A model airplane steers in yaw with this flap, which hangs on tape along the starboard face of a fixed fin and swings 25° each way against about 0.03 N m. In X aft from the nose and Z up from the belly, the hinge line passes X 792.5, Z 163 and leans 19.4° aft; the fin is 9.1 mm thick there, its rear face leans 8° forward from the hinge towards port, and its top is at Z 261. Below lies the tailplane, with its upper face at Z 63, and behind it the elevator, hinged at X 819 and moving up and down across the whole tail; a 2 mm plywood horn sits on the port face at Z 163, with a tongue 1.6 mm deep from 11 to 21 mm behind the hinge. Yearly need: 3,000.

The elevator decides where this flap ends. With the foot at Z 67 it clears the tailplane by 4 mm, and its trailing edge is there at X 797, 22 mm ahead of the elevator's hinge. The elevator can then run through in one piece.

The chord is 38 mm fore and aft. The flanks run straight from 9.1 mm at the hinge to 3 mm at the trailing edge, the least wall this foam is moulded in. It is solid and parts on the middle of its section at the foot, top and trailing edge. Along the front it parts on the starboard edge, and the port half of the mould forms the whole front face: parted on the middle, that face's lean would leave an undercut of 2.2 mm in the starboard half.

The front face leans back 26°. With the fin's 8° that makes 34°, so 9° remain when it swings fully to port.

The horn's pocket lies almost at mid-height, so the push twists the upper and lower halves about equally.

The model, in CadQuery:

```python
"""Rudder."""

import math
import cadquery as cq

DRAFT = 1.5  # on foam
PLY = 2
TE_THICK = 3
FIN_TOP, FIN_TOP_TE, FIN_LEAN, FIN_SWEEP, FIN_TIP_THICK = 261, 865, 19.4, 39.4, 11.6
FIN_ROOT = [(64, 622, 25), (84, 632, 23), (104, 647, 19.5), (118, 657, 17.5), (131, 665.5, 16.4), (144, 675, 16)]  # z, leading edge, thickness
RUDDER_FOOT = 67
WEDGE, FIN_SLOPE, FLAP_CHORD = 52, 0.08, 38  # the straight flanks at the trailing edges
RUDDER_HORN_Z = 163
HINGE_GAP = 1
FLAP_BEVEL = 26
HORN_TONGUE = (11, 21)
HORN_SINK = 1.6
QUARTER_ROUND = [(1 - math.sin(math.radians(a)), math.cos(math.radians(a))) for a in (0, 14, 28, 42, 56, 70, 86)]


def tan(angle):
    return math.tan(math.radians(angle))


def rect(u0, u1, v0, v1):
    return [(u0, v0), (u1, v0), (u1, v1), (u0, v1)]


def skinned(*lofts):
    """One solid from lofts that share their end sections."""
    faces = [(face, face.Center()) for loft in lofts for face in loft.Faces()]
    outer = [face for face, at in faces if sum((at - other).Length < 0.01 for _, other in faces) == 1]
    return cq.Solid.makeSolid(cq.Shell.makeShell(outer)).fix()


def fin_trailing_x(z):
    return FIN_TOP_TE - (FIN_TOP - z) * tan(FIN_LEAN)


def tail_section(z, nose, thick, share=1.0):
    """A section with a round nose, straight flanks aft and a blunt tail; share thins it down to the tail's thickness."""
    chord = fin_trailing_x(z) - 2 * (1 - share) - nose
    wedge, least = 1 - WEDGE / chord, TE_THICK / 2
    offsets = [(wedge * f, thick / 2 * h) for f, h in ((0.025, 0.36), (0.1, 0.66), (0.25, 0.9), (0.52, 1))]
    offsets += [(wedge, least + WEDGE * FIN_SLOPE), (1, least)]
    offsets = [(f, min(h, least) + (h - min(h, least)) * share) for f, h in offsets]
    steps = [math.sqrt(f / wedge) for f, h in offsets[:-1]]
    edges, ends = [], []
    for way in (1, -1):
        points = [cq.Vector(nose + chord * f, way * h, z) for f, h in offsets]
        ways = [cq.Vector(0, way * offsets[0][1] / steps[0], 0), (points[-1] - points[-2]) * (2 * wedge / (1 - wedge))]
        edges.append(cq.Edge.makeSpline([cq.Vector(nose, 0, z), *points[:-1]], tangents=ways, parameters=[0, *steps], scale=False))
        edges.append(cq.Edge.makeLine(points[-2], points[-1]))
        ends.append(points[-1])
    return cq.Wire.assembleEdges([*edges, cq.Edge.makeLine(*ends)])


def fin_skin():
    root, tip = [tail_section(*row) for row in FIN_ROOT], []
    for inset, share in QUARTER_ROUND:
        z = FIN_TOP - 10 * inset
        nose = FIN_ROOT[-1][1] + (z - FIN_ROOT[-1][0]) * tan(FIN_SWEEP) + 9 * (1 - share)
        tip.append(tail_section(z, nose, FIN_TIP_THICK, share))
    return skinned(cq.Solid.makeLoft(root), cq.Solid.makeLoft([root[-1], tip[0]], True), cq.Solid.makeLoft(tip))


def above(front, back):
    """All that lies above a line in the side view, drafted away from the centre plane."""
    side = (front, back, (900, back[1]), (900, 300), (front[0], 300))
    corners = lambda y: [cq.Vector(x, y, z + abs(y) * tan(DRAFT)) for x, z in side]
    return cq.Workplane(obj=cq.Solid.makeLoft([cq.Wire.makePolygon(corners(y), close=True) for y in (-20, 0, 20)], True))


RUDDER_THICK = TE_THICK + 2 * FLAP_CHORD * FIN_SLOPE
HINGE = cq.Vector(fin_trailing_x(RUDDER_HORN_Z) - FLAP_CHORD, RUDDER_THICK / 2, RUDDER_HORN_Z)  # on the tape, in the rod's plane
AFT = cq.Vector(math.cos(math.radians(FIN_LEAN)), 0, -math.sin(math.radians(FIN_LEAN)))  # square to the hinge line
DEEP = cq.Vector(0, -1, 0)  # from the tape into the foam


def cutter(lean, start, end):
    """What lies behind the hinge between two places along it: the flap."""
    corners = lambda d: rect(HINGE_GAP / 2 + d * tan(lean), 110, start + d * tan(DRAFT), end - d * tan(DRAFT))
    return (
        cq.Workplane(cq.Plane(HINGE, AFT, DEEP))
        .workplane(offset=-12)
        .polyline(corners(-12)).close()
        .workplane(offset=12 + 45)
        .polyline(corners(45)).close()
        .loft(ruled=True)
    )


def horn_pocket():
    """A drafted pocket whose floor just takes the horn's tongue."""
    slope = (RUDDER_THICK - TE_THICK) / (2 * FLAP_CHORD * AFT.x)
    out = (DEEP + AFT * slope).normalized()
    length, depth = HORN_TONGUE[1] - HORN_TONGUE[0], HORN_SINK + 1
    flare = 2 * depth * tan(7)
    return (
        cq.Workplane(cq.Plane(HINGE + DEEP * RUDDER_THICK + out, AFT - DEEP * slope, out * -1))
        .center(sum(HORN_TONGUE) / 2, 0)
        .rect(length + flare, PLY + flare)
        .workplane(offset=depth)
        .rect(length, PLY)
        .loft(ruled=True)
    )


result = (
    cq.Workplane(obj=fin_skin())
    .intersect(cutter(FLAP_BEVEL, -130, 130))
    .intersect(above((700, RUDDER_FOOT), (800, RUDDER_FOOT + 0.5)))
    .cut(horn_pocket())
)
```
